A 16 mm ground rod (0/-0.02) slides 40 mm at 200 mm/s through a steel guide sleeve, and needs a bearing at the sleeve's front end; 1,000 a year. The sleeve's end ring has a 19 mm bore, 9.5 mm long, and a 23 mm outside. Directly behind the ring, roller tracks begin, and the space there is packed with grease. A scraper sits 1.7 mm ahead of the ring's face. The bearing carries up to 172 N across the rod. Play on the rod should stay within 0.02 to 0.04 mm, in line with a second bearing at the sleeve's other end.

Phosphor bronze runs well on a ground rod with grease. The bush is turned: seat, bore and groove in one chucking, so they share an axis.

Its seat is 19.05 mm, a 0.05 mm press in the ring. The press closes the bore, so the final 16.02 mm is reamed after fitting, in one pass with the other bearing. That gives the play asked for and lines the two up. A bush turned to this final bore would leave the reamer too little: about 0.04 mm where the press closes it, and nothing under the flange, which stands outside the ring. The bore is therefore turned to 15.8 mm before fitting, which leaves at least 0.2 mm to ream. Its chamfers are turned 0.41 mm deep, so that 0.3 mm of each is left after reaming. The other bearing's designer is asked for the same 15.8 mm, since the reamer must cut in both.

The length is 11 mm: 9.5 mm fills the ring and stops where the tracks begin, and a 1.5 mm flange, 23 mm across, sets the depth and leaves 0.2 mm to the scraper. A groove 1.5 mm wide and 16.8 mm in diameter at mid-length holds grease that the rod brings from behind. Less groove and chamfers, 8.9 mm bears: 172 / (16 x 8.9) = 1.2 MPa.

The model, in CadQuery:

```python
"""Front bush."""

import cadquery as cq

EDGE = 0.5  # broken edges and lead-ins
SMALL_EDGE = 0.3
PRESS = 0.05  # bushes in the guide sleeve
BUSH_BORE = 16.02  # reamed in line once pressed in: 0.02 to 0.04 of play over the shank's tolerance
BORE_STOCK = 0.22  # on the diameter, left for that reamer: the bush is drawn as turned
BUSH_D, BUSH_FLANGE_D, BUSH_FLANGE_L = 19, 23, 1.5
FRONT_BUSH_L = 11
GREASE_W, GREASE_D = 1.5, 16.8  # a groove in the front bush, which the shank refills from the sleeve's grease


def ring_outline(d, length, edge, x=0):
    """A plain outside (edge > 0) or bore (edge < 0) with a chamfer at each end."""
    return [(x, d - 2 * edge), (x - abs(edge), d), (x + abs(edge) - length, d), (x - length, d - 2 * edge)]


def bush_outlines(length):
    """Outside and bore, from the flange's face."""
    flange = [(0, BUSH_FLANGE_D), (-BUSH_FLANGE_L, BUSH_FLANGE_D), (-BUSH_FLANGE_L, BUSH_D + PRESS)]
    return flange + ring_outline(BUSH_D + PRESS, length, EDGE)[2:], ring_outline(BUSH_BORE - BORE_STOCK, length, -SMALL_EDGE - BORE_STOCK / 2)


GREASE_TO = -(GREASE_W + FRONT_BUSH_L) / 2

outside, bore = bush_outlines(FRONT_BUSH_L)
bush = (
    cq.Workplane("XY")
    .polyline([(x, d / 2) for x, d in outside + bore[::-1]])
    .close()
    .revolve(360, (0, 0, 0), (1, 0, 0))
)
groove = cq.Workplane("YZ", origin=(GREASE_TO, 0, 0)).circle(GREASE_D / 2).extrude(GREASE_W)

result = bush.cut(groove)
```
